- Closes the ball joint between a toy car's axle and the link that locates it. Two a car, 200,000 a year.
- Datum: the ball's centre, which lies in the flat top of a tower on the axle; y points away from the chassis, z up.
- The ball is 6.6 mm across. The tower holds its lower half.
- The link's neck, about 3.6 mm wide, leaves toward the chassis (-y) and upward. It swings through 23 degrees in height, and the axle rolls 10 degrees each way about y.
- The tower's top is 19 mm wide and has pilots for 2 x 6 tapping screws at x ±6.6, y 0. It is flat from y -4.4 to y 5.2, where a step 2.2 mm high begins; the cap must stay clear of it.
- Loads: about 33 N pushing the ball along +y when the car is leaned on, and 5 N sideways when it slides.
- Greased; dust, no water.

The ball must go in from above and then stay, so the joint splits at its centre and this cap is the upper half. The socket is 6.85 mm across, which gives a 6.6 mm ball free movement without rattle that a child would notice.

The neck needs a way out toward the chassis and upward. A mouth therefore cuts through the cap's rear half and widens upward and rearward. Where it meets the socket it is little more than 5 mm wide, so the 6.6 mm ball cannot follow the neck out. The roof over the front half keeps it down, and the solid front takes the 33 N push.

The cap is 5 mm high, which leaves 1.6 mm above the socket. The screw heads sink 3 mm into it, onto a 2 mm floor. A 6 mm screw then has 4 mm of thread in the tower, two diameters.

It is moulded in ABS and parted at its underside. Socket, mouth and screw holes all open along the pull, so the mould needs no slides.

The part in CadQuery (millimetres):

```python
"""Link cap."""

import cadquery as cq

SMALL_CLEAR = 2.3
TOWER_X = 9.8
CAP_SCREW_X = 6.6
CAP_H = 5.0
CAP_SEAT = 2.0
KNUCKLE_D = 6.6


def ball(d):
    return (
        cq.Workplane("XY")
        .sphere(d / 2)
        .rotate((0, 0, 0), (0, 1, 0), 35)
        .rotate((0, 0, 0), (1, 0, 0), 20)
    )


def knuckle_room():
    """The socket of the upper link's ball and the mouth for its neck, about the ball's centre."""
    mouth = (
        cq.Workplane("XY", origin=(0, 0, -1.3))
        .polyline([(2.2, -0.6), (3.0, -8), (-3.0, -8), (-2.2, -0.6)])
        .close()
        .workplane(offset=8 + 1.3)
        .polyline([(3.2, -0.4), (4.4, -8), (-4.4, -8), (-3.2, -0.4)])
        .close()
        .loft(ruled=True)
    )
    return [ball(KNUCKLE_D + 0.25), mouth]


plan = cq.Sketch().rect(2 * TOWER_X, 4.3 + 4.6).vertices().fillet(3.4)

cap = (
    cq.Workplane("XY", origin=(0, (4.6 - 4.3) / 2, 0))
    .placeSketch(plan)
    .extrude(CAP_H, taper=2)
)
for room in knuckle_room():
    cap = cap.cut(room)
cap = (
    cap.faces(">Z")
    .workplane(origin=(0, 0, CAP_H))
    .pushPoints([(-CAP_SCREW_X, 0), (CAP_SCREW_X, 0)])
    .cboreHole(SMALL_CLEAR, 2 * 2.05, CAP_H - CAP_SEAT)
)

result = cap
```
